Light touches at the end of a robot axis's travel should not mark the steel, so this pad covers the tongue of a stop that a lug can meet from either side. The tongue is 20 mm wide and 14 mm high, reaches 16 mm beyond the joint's seam, and has an open pocket in the middle of its end, 15 mm wide and 10 mm high, that should be kept free of paint; the pad may reach 23 mm from the seam and 16 mm to each side of the tongue's middle, and must not rub on the hub that turns 1.5 mm below the tongue. Grease and paint mist are about, a hard crash may destroy it together with the stop, and 1,500 are used a year.

The lug can come from both sides and the pocket opens at the end, so the pad is a U that wraps three faces of the tongue. It is 5 mm thick all round: 30 mm wide outside, and 21 mm from the seam at its tip, which leaves 2 mm of the depth free. The open ends of the U stop 3.5 mm short of the seam, so that squeezed rubber is not drawn into the joint.

It is 12 mm high on a 14 mm tongue, and is glued on 1 mm below the top, so that 1 mm of steel shows above and below it. Set flush with the top, it would leave 3.5 mm to the hub. But the pocket's lower edge also lies 12 mm below the top, so the pad would end on it with no overlap, and paint mist could get in. 1 mm lower, it overlaps the pocket by 1 mm above and below, and leaves 2.5 mm to the hub for the rubber to bulge.

NBR stands grease. The shape is one flat profile, cut from 12 mm sheet, with the two outer corners rounded to 4 mm. The flat inner faces give the glue its area.

CAD program (CadQuery, mm):

```python
"""Stop buffer."""

import cadquery as cq

STOP_BLOCK = (40, 20, 23)
STOP_TONGUE = (16, 14)
BUFFER = (21, 30, 12)  # glued on 1 mm below the tongue's top, to overlap the pocket above and below

length, width, thick = BUFFER
half = [(-length, width / 2), (-3.5, width / 2), (-3.5, STOP_BLOCK[1] / 2), (-STOP_TONGUE[0], STOP_BLOCK[1] / 2)]

result = (
    cq.Workplane("XY")
    .polyline(half + [(x, -y) for x, y in half[::-1]])
    .close()
    .extrude(thick)
    .edges("|Z and <X")
    .fillet(4)
)
```
